A fluorescence detector needs a wheel that puts a filter or a shutter into its xenon lamp's beam. Distances along the beam run from the motor's mounting face.

- Four positions, a quarter turn apart: open, 400 nm filter, erbium glass, shutter. Both glasses are 10 mm across and 1 mm thick.
- The motor has a 4 mm shaft that ends at 15 mm. The beam runs parallel to it, 26 mm away.
- The beam narrows from 20 mm to a focus over 46 mm. The focus lies at 16.6 mm, on the slit of a monochromator, so stray reflections matter.
- A lens barrel round the beam ends at 8 mm. Motor screw heads reach 3.6 mm.
- A fixed post, 4.2 mm thick and 8 mm high, stands 12 mm from the shaft, a quarter turn clockwise from the beam, seen from the motor. A 3 mm pin on the wheel must meet it with the shutter in the beam. The other positions must stay reachable.
- 600 a year.

The wheel has to fit between the lens barrel and the slit, and find its own home.

I turn it from 6061 aluminium and ream the bore from the hub's side, so the disc runs true. Black anodising keeps reflections down.

The hub is 12 mm across and 5 mm long. Set 4 mm from the motor's face, it clears the screw heads and puts the disc at 9 to 11.5 mm, 1 mm past barrel and post. A radial M3 set screw grips the shaft.

At the disc the beam is about 20 x 7.6 / 46 = 3.3 mm wide, plus the arc's own width, so 8 mm ports pass it. Two ports have seats 10.1 mm wide and 1 mm deep, which leave a ledge 1.5 mm thick under the glass. The fourth quarter is left blank as the shutter. The disc is 66 mm across and reaches 7 mm beyond the beam's axis.

The pin's hole lies 12 mm out, 25° from the open port towards the blank quarter. At the stop the wheel rests about 8° past the shutter's middle, still well covered.

The part in FreeCAD (millimetres):

```python
"""Filter wheel. z = 0 is the hub's end, 4 mm from the motor's face, and z points away from the motor."""

import FreeCAD as App
import Part
from FreeCAD import Vector
from math import cos, radians, sin

UP = Vector(0, 0, 1)
FRONT = Vector(0, -1, 0)
POST_D = 3
WHEEL_R = 26
WHEEL_D, WHEEL_T, WHEEL_HUB, FILTER_SEAT = 66, 2.5, (12, 5), (10.1, 1)
STOP_R = 12
PIN_ANGLE = -25


def polar(radius, angle):
    return radius * cos(radians(angle)), radius * sin(radians(angle))


WHEEL_PORTS, WHEEL_PIN = [polar(WHEEL_R, angle) for angle in (0, 90, 180)], polar(STOP_R, PIN_ANGLE)


def bore(d, depth, *places, way=UP):
    """Cylinders that go down from the places, against way."""
    return [Part.makeCylinder(d / 2, depth, place, way * -1) for place in places]


(hub, step), top = WHEEL_HUB, WHEEL_HUB[1] + WHEEL_T
wheel = Part.makeCylinder(hub / 2, step)
wheel = wheel.fuse(Part.makeCylinder(WHEEL_D / 2, WHEEL_T, Vector(0, 0, step))).removeSplitter()

holes = bore(4, top, Vector(0, 0, top))
holes += bore(8, WHEEL_T, *[Vector(x, y, top) for x, y in WHEEL_PORTS])
holes += bore(*FILTER_SEAT, *[Vector(x, y, top) for x, y in WHEEL_PORTS[1:]])
holes += bore(POST_D, WHEEL_T, Vector(*WHEEL_PIN, top))
holes += bore(3, hub / 2, Vector(0, -hub / 2, step / 2), way=FRONT)
for hole in holes:
    wheel = wheel.cut(hole)

result = wheel.removeSplitter()
Part.show(result)
```
